- Underside of a joystick hand controller on a stair climber's mast.
- Datum: y from the operator's end, z from the seam with the upper shell.
- Seam outline: corners at half-width 36 at y = 0, 44.5 at 158, 27 at 203, rounded with radii of 14, 110 and 18.
- Upper shell: screw bosses for 2.9 mm tapping screws at (±27, 19), (±31, 115) and (±21, 189). The last four also clamp a 1.6 mm circuit board, whose top is at z = 0.
- Clamp saddle below: flat face centred at y = 29, z = -30, sloping down 22° toward the front; M4 screws at ±14 and ±19 from its centre.
- On the seam: a 16 mm cable socket at y = 0 with a 20 mm flange inside; 12 mm buttons at y = 82 right, 52 and 84 left.
- Horn under the board at (14, 137); it must be heard.
- IP54, drops, a hand leaning on the joystick. 600 a year.

ABS is tough enough for drops, and a moulding gathers all these seats in one part. Walls are 2.5, with 2° of draft from the seam.

The floor follows the saddle's 22° slope under the joystick, then rises toward the front, where only the board needs room.

Everything is arranged to come out along one draw. The saddle's screws lean by 22°, yet their holes run straight in the mould's direction. At 5.6 wide they let a 4 mm screw through the 2.5 wall at that angle (it needs (4 + 1.0) x cos 22° = 4.6), so no slide is needed.

Six bosses rise from the floor, two to the seam and four to the board's underside. Pins in the cavity core them from below, leaving 2 mm seats with 3.2 holes. Short screws then reach, and their heads are hidden.

Socket and buttons sit half in each shell. Six 2 mm holes let the horn out; a glued membrane seals them. The seam is closed on a bead of sealant, which isn't drawn.

The saddle's four 5.6 holes and the six 3.2 screw holes lead inside too, and left open they would miss IP54. So the saddle is bedded on neutral-cure silicone of the alkoxy type, which also fills its four holes up to the screws' heads, as water could creep up the threads. The six tapping screws' heads are set in it too. It harms neither ABS nor the board's copper, which oxime types can corrode, but has to be renewed at the six heads whenever the controller is opened.

CAD program (CadQuery, mm):

```python
"""Controller lower shell."""

import math
import cadquery as cq

WALL, DRAFT = 2.5, 2
PAD_CRANK = 22
PAD_CREASE = (85, 10)
PAD_DEPTH = 58
PAD_EDGE = 4
PAD_PLAN = ((36, 0, 14), (44.5, 158, 110), (27, 203, 18))  # half width, along, corner radius
PAD_CHIN = ((96, -32), (213, -7))
PAD_SCREWS, PAD_BOARD_SCREWS = ((-27, 19), (27, 19)), ((-31, 115), (31, 115), (-21, 189), (21, 189))
PAD_BUTTONS = ((1, 82), (-1, 84), (-1, 52))
BUTTON_D = 12
PAD_SOCKET_D, PAD_SOCKET_FLANGE, PAD_PANEL = 16, (20, 3), 3  # the cable's M12 socket, and the flat wall that it sits in
HORN_AT, HORN_HOLES = (14, 137), (6, 4, 2)  # under the board; sound holes: how many, on what radius, how wide
CLIP_AT = (-37, -78)
CLIP_MOUNTS = ((-14, 19), (14, 19), (-14, -19), (14, -19))
BOARD_T = 1.6


def polar(r, degrees, about=(0, 0)):
    return about[0] + r * math.cos(math.radians(degrees)), about[1] + r * math.sin(math.radians(degrees))


def drill(d, depth, z, spots):
    """Plain holes, each down from its place."""
    return cq.Workplane("XY", origin=(0, 0, z)).pushPoints(spots).circle(d / 2).extrude(-depth)


def lean(height):
    return height * math.tan(math.radians(DRAFT))


def cones(top_r, bottom_r, depth, z, spots):
    """Drafted pins, each down from its place."""
    cone = cq.Solid.makeCone(top_r, bottom_r, depth, cq.Vector(0, 0, 0), cq.Vector(0, 0, -1))
    return cq.Workplane("XY", origin=(0, 0, z)).pushPoints(spots).eachpoint(lambda spot: cone.moved(spot), True)


def bosses(room, d, foot, spots):
    """Screw bosses that stand from the level foot to the shell's wall, thickening by their draft."""
    return room.intersect(cones(d / 2, d / 2 + 0.7, 70, foot, spots))


def cored(d, depth, z, spots):
    """Moulded holes, each up to its place and narrowing by the core pin's draft."""
    return cones(d / 2 - 0.011 * depth, d / 2, depth, z, spots)


# the face that carries the joystick
STICK_DECK = cq.Location((0, *PAD_CREASE)) * cq.Location((0, 0, 0), (1, 0, 0), -PAD_CRANK)
PAD_SEAT = 2  # the lower shell's bosses, under the screws' heads, which are set in silicone


def pad_plan(inset):
    """The controller seen from above, so far within its outline."""
    corners = list(PAD_PLAN)
    corners += [(-x, y, r) for x, y, r in reversed(corners)]
    plan = cq.Wire.makePolygon([cq.Vector(x, y, 0) for x, y, _ in corners], close=True)
    for x, y, r in corners:
        corner = min(plan.Vertices(), key=lambda v: math.hypot(v.X - x, v.Y - y))
        plan = plan.fillet2D(r, [corner])
    return plan.offset2D(-inset)[0] if inset else plan


def pad_body(inset):
    """The controller's outside below the joint, or what lies so far within it."""
    low = -52
    heel = (STICK_DECK * cq.Location((0, -90, -PAD_DEPTH))).toTuple()[0][1:]
    line = [heel, polar(98, -PAD_CRANK, heel), *PAD_CHIN]
    outline = [*line, (line[-1][0], 2 * low), (line[0][0], 2 * low)][::-1]
    beyond = cq.Wire.makePolygon([cq.Vector(0, y, z) for y, z in outline], close=True)
    beyond = beyond.fillet2D(14, [v for v in beyond.Vertices() if line[0][0] + 1 < v.Y < line[-1][0] - 1])
    if inset:
        beyond = beyond.offset2D(inset)[0]

    sections = [pad_plan(inset), pad_plan(inset + lean(abs(low))).moved(cq.Location((0, 0, low)))]
    body = cq.Workplane(obj=cq.Solid.makeLoft(sections, True)).cut(
        cq.Workplane("YZ").add(beyond).toPending().extrude(PAD_PLAN[1][0] + 5, both=True)
    )
    if not inset:
        # round the underside, but not the lines that cross it
        body = body.edges().filter(
            lambda e: e.BoundingBox().zmax < -1 and e.BoundingBox().xlen < 60
        ).fillet(PAD_EDGE)
    return body


def pad_half_width(y):
    (rear, _, _), (wide, far, _) = PAD_PLAN[:2]
    return rear + (wide - rear) * y / far


PAD_FLARE = math.degrees(math.atan2(PAD_PLAN[1][0] - PAD_PLAN[0][0], PAD_PLAN[1][1]))
PAD_BOSS_R, PAD_BOSS_L = PAD_SOCKET_FLANGE[0] / 2 + WALL, 7  # round the socket


def pad_shell():
    socket_boss = (
        cq.Workplane("XY")
        .polyline([(0, -PAD_PANEL), (PAD_BOSS_R, -PAD_PANEL), (PAD_BOSS_R + 0.5, PAD_BOSS_L), (0, PAD_BOSS_L)])
        .close()
        .revolve(180, (0, 0, 0), (0, 1, 0))
    )
    shell = pad_body(0).union(socket_boss).cut(pad_body(WALL))
    for s, y in PAD_BUTTONS:
        side = cq.Plane(
            origin=(s * pad_half_width(y), y, 0), xDir=(0, 0, 1), normal=(*polar(s, -s * PAD_FLARE), 0)
        )
        shell = shell.cut(
            cq.Workplane(side).workplane(offset=1).circle((BUTTON_D + 0.2) / 2).extrude(-2 * WALL)
        )
    shell = shell.cut(cq.Workplane("XZ").circle((PAD_SOCKET_D + 0.2) / 2).extrude(PAD_PANEL))
    return shell.cut(cq.Workplane("XZ").circle((PAD_SOCKET_FLANGE[0] + 1) / 2).extrude(-PAD_BOSS_L))


CLIP_PLACE = STICK_DECK * cq.Location((0, *CLIP_AT))  # on the axis of the bar that the saddle clamps
CLIP_H = -CLIP_AT[1] - PAD_DEPTH

shell = pad_shell()
room = pad_body(WALL - 0.4)
for spots, top in ((PAD_SCREWS, 0), (PAD_BOARD_SCREWS, -BOARD_T)):
    shell = (
        shell.union(bosses(room, 9.4, top, spots))
        .cut(cored(6.6, 30, top - PAD_SEAT, spots))
        .cut(drill(3.2, PAD_SEAT, top, spots))
    )
count, ring, d = HORN_HOLES
shell = shell.cut(drill(d, PAD_DEPTH, 0, [polar(ring, 360 * k / count, HORN_AT) for k in range(count)]))
for mount in CLIP_MOUNTS:
    x, y, z = (CLIP_PLACE * cq.Location((*mount, CLIP_H + WALL / 2))).toTuple()[0]
    shell = shell.cut(drill(5.6, 4 * WALL, z + 2 * WALL, [(x, y)]))  # filled with silicone as the saddle is fitted

result = shell
```
